Needed: the block that takes a welding actuator's thrust out of its rotor bearings. Datum: the joint with the motor housing ahead, on the axis.

- Housing: 111.3 mm square, corner radius 8, bore 102, O-ring 98 x 2. Four M8 tie rods at ±45, ±45, 8 kN each; a 3 mm pin, 7 mm into the block, at (21, -51).
- Bearing pair: 72 mm outside, from 2 to 36 mm behind the datum; the hub ahead needs a 63 mm opening.
- Retainer: 96 mm diameter, its face 38.8 mm behind the datum. Six M6 x 35 on a 42.5 mm radius, from 30°, pass its 8 mm plate and clamp the outer rings with 42 kN.
- Thrust 17.8 kN either way, warm or cold.
- Behind, 69 mm from the datum: a housing with a 101 mm square opening, corner radius 29, a 1 mm flat gasket and M5 screws at ±47, ±47.
- Two thin leads pass at radius 42, 60° up from horizontal, in a glued insulating sleeve 6.9 mm outside that stands out past both edges of its hole.
- 600 a year.

I mill the block from 6061-T6 bar, and bore the bearing seat in line with the front spigot.

The outer rings stop against a shoulder 5 mm thick with a 63 mm opening. It carries the 42 kN clamp and, at worst, the opening thrust on top: 59.8 kN over π x 72 x 5 = 1,131 mm² is 53 MPa in shear.

Aluminium grows more than steel, so short screws would change their pull with heat. Each M6 hole is left free for 14 mm before its thread begins. That leaves about 23 mm of screw to stretch and 12 mm in thread.

A well 97 mm square behind the bearings takes the retainer with 0.5 mm to spare. At its mouth a lip enters the rear housing, and a rim 0.8 mm high stops metal on metal, so the gasket is squeezed by 20% whatever the screws do. The 7 mm lead passage keeps 2.5 mm of wall to the bearing seat.

CAD program (FreeCAD, mm):

```python
"""Smooth bearing block. z points ahead, to the motor housing, and y up; the joint, the brief's datum, lies at z = -25."""

import math
import FreeCAD as App
import Part
from FreeCAD import Vector


def ring(radius, angles):
    return [(radius * math.cos(math.radians(a)), radius * math.sin(math.radians(a))) for a in angles]


def corners(x, y):
    return [(i * x, j * y) for i, j in ((1, 1), (-1, 1), (-1, -1), (1, -1))]


WIDTH = 111.3
EDGE = 0.5  # edge break and lead-in
PITCH = {3: 0.5, 4: 0.7, 5: 0.8, 6: 1, 8: 1.25, 12: 1}
CLEAR = {3: 3.4, 4: 4.5, 5: 5.5, 6: 6.6, 8: 9}
PLAY = 0.05  # taken off every spigot
TIE, TIE_DEEP = 8, 18
CLOCK_D = 3
CLOCK_IN = 7
STATOR_D = 102
SPIGOT_D, SPIGOT_L, SPIGOT_LEAD = STATOR_D - 2 * PLAY, 8, 0.8
SEAL_ROOT = 98.8
SEAL_FROM = 2.5
SEAL_W = 2.7
CAVITY_D = 92
GASKET_GAP = 0.8
ROOM, ROOM_R = 101, 29  # inside of the feedback housings
LIP, LIP_R, LIP_H = ROOM - 0.2, ROOM_R - 0.1, 3  # pilot lip that enters it
WELL, WELL_R = 97, 27  # inside of the lips
LAND = 1
COVER_SCREW = 5
COVER_SCREW_DEEP = 14
COVER_HOLES = corners(47, 47)
SMOOTH_R = 8
SMOOTH_JOINT = -25
SMOOTH_BLOCK_L = 69
SMOOTH_TIES = corners(45, 45)
SMOOTH_CLOCK = (21, -51)
THRUST_BEARING, BEARINGS_TO = (35, 72, 17), -27  # 7207: bore, outside, width
SHOULDER_BORE = 63
SHOULDER_T = 5
WELL_FLOOR = -63
RETAINER_HOLES = ring(42.5, range(30, 360, 60))
RETAINER_SCREW = 6
RETAINER_SCREW_FREE, RETAINER_SCREW_DEEP = 14, 27.7  # the block's thread starts deep, so that the screws stretch and stay tight when warm
PASSAGE_D = 7
SIGNAL_PASSAGE = ring(42, (60,))[0]

UP, DOWN = Vector(0, 0, 1), Vector(0, 0, -1)


def rounded(z, height, side=WIDTH, radius=SMOOTH_R):
    """A square block with rounded corners, up from z."""
    box = Part.makeBox(side, side, height, Vector(-side / 2, -side / 2, z))
    upright = [e for e in box.Edges if abs(e.Vertexes[0].Z - e.Vertexes[-1].Z) > height / 2]
    return box.makeFillet(radius, upright)


def tap_drill_depth(d, deep):
    return deep + 3 * PITCH[d]


def drilled(d, deep):
    """A blind hole, down from z = 0, with the drill's point."""
    point = Part.makeCone(d / 2, 0, d / 2 / math.tan(math.radians(70)), Vector(0, 0, -deep), DOWN)
    return Part.makeCylinder(d / 2, deep, Vector(0, 0, 0), DOWN).fuse(point)


def tapped(d, deep):
    """A blind tapped hole, down from z = 0."""
    thread = Part.makeCylinder(d / 2, deep, Vector(0, 0, 0), DOWN)
    return thread.fuse(drilled(d - PITCH[d], tap_drill_depth(d, deep))).removeSplitter()


def lead_in(d):
    return Part.makeCone(d / 2 + EDGE, d / 2, EDGE, Vector(0, 0, 0), DOWN)


def dowel_hole(d, deep):
    """A blind reamed hole with its lead-in, down from z = 0."""
    return drilled(d, deep).fuse(lead_in(d)).removeSplitter()


def from_front(hole, points, z):
    return [hole.translated(Vector(x, y, z)) for x, y in points]


def from_rear(hole, points, z):
    turned = hole.rotated(Vector(0, 0, 0), Vector(1, 0, 0), 180)
    return [turned.translated(Vector(x, y, z)) for x, y in points]


def end_edges(shape, z):
    """The edges of the end face at z."""
    return [e for e in shape.Edges if all(abs(v.Z - z) < 1e-5 for v in e.Vertexes)]


def spigot(z):
    """The spigot with its O-ring groove that enters the motor housing from the face at z."""
    r = SPIGOT_D / 2
    seal_to = SEAL_FROM + SEAL_W
    lead_from = SPIGOT_L - SPIGOT_LEAD
    return [
        Part.makeCylinder(r, SEAL_FROM, Vector(0, 0, z)),
        Part.makeCylinder(SEAL_ROOT / 2, SEAL_W, Vector(0, 0, z + SEAL_FROM)),
        Part.makeCylinder(r, lead_from - seal_to, Vector(0, 0, z + seal_to)),
        Part.makeCone(r, r - SPIGOT_LEAD, SPIGOT_LEAD, Vector(0, 0, z + lead_from)),
    ]


def bore(d, z0, z1):
    """A bore from z0 to z1 with a lead-in at z0."""
    way = UP if z1 > z0 else DOWN
    start = Vector(0, 0, z0)
    lead = Part.makeCone(d / 2 + EDGE, d / 2, EDGE, start, way)
    return Part.makeCylinder(d / 2, abs(z1 - z0), start, way).fuse(lead)


CAVITY_FLOOR = BEARINGS_TO + SHOULDER_T
joint = SMOOTH_JOINT
length = SMOOTH_BLOCK_L
ties = SMOOTH_TIES
clock = SMOOTH_CLOCK
passages = (SIGNAL_PASSAGE,)

rear = joint - length
block = rounded(rear, length)
block = block.makeChamfer(EDGE, end_edges(block, rear) + end_edges(block, joint))
land = rounded(rear - GASKET_GAP, GASKET_GAP, ROOM + 2 * LAND, ROOM_R + LAND)
lip = rounded(rear - LIP_H, LIP_H, LIP, LIP_R)
lip = lip.makeChamfer(EDGE, end_edges(lip, rear - LIP_H))
block = block.multiFuse([land, lip] + spigot(joint)).removeSplitter()

block = block.cut(rounded(WELL_FLOOR - length, length, WELL, WELL_R))
block = block.cut(bore(CAVITY_D, joint + SPIGOT_L, CAVITY_FLOOR))
block = block.cut(bore(THRUST_BEARING[1], WELL_FLOOR, BEARINGS_TO))
block = block.cut(Part.makeCylinder(SHOULDER_BORE / 2, SHOULDER_T, Vector(0, 0, BEARINGS_TO)))

passage = Part.makeCylinder(PASSAGE_D / 2, CAVITY_FLOOR - WELL_FLOOR, Vector(0, 0, 0), DOWN)
holes = from_front(passage, passages, CAVITY_FLOOR)
holes += from_front(tapped(TIE, TIE_DEEP), ties, joint)
holes += from_front(lead_in(TIE), ties, joint)
holes += from_front(dowel_hole(CLOCK_D, CLOCK_IN), [clock], joint)
holes += from_rear(drilled(CLEAR[RETAINER_SCREW], RETAINER_SCREW_FREE), RETAINER_HOLES, WELL_FLOOR)
holes += from_rear(tapped(RETAINER_SCREW, RETAINER_SCREW_DEEP), RETAINER_HOLES, WELL_FLOOR)
holes += from_rear(tapped(COVER_SCREW, COVER_SCREW_DEEP), COVER_HOLES, rear)
for hole in holes:
    block = block.cut(hole)

result = block.removeSplitter()
Part.show(result)
```
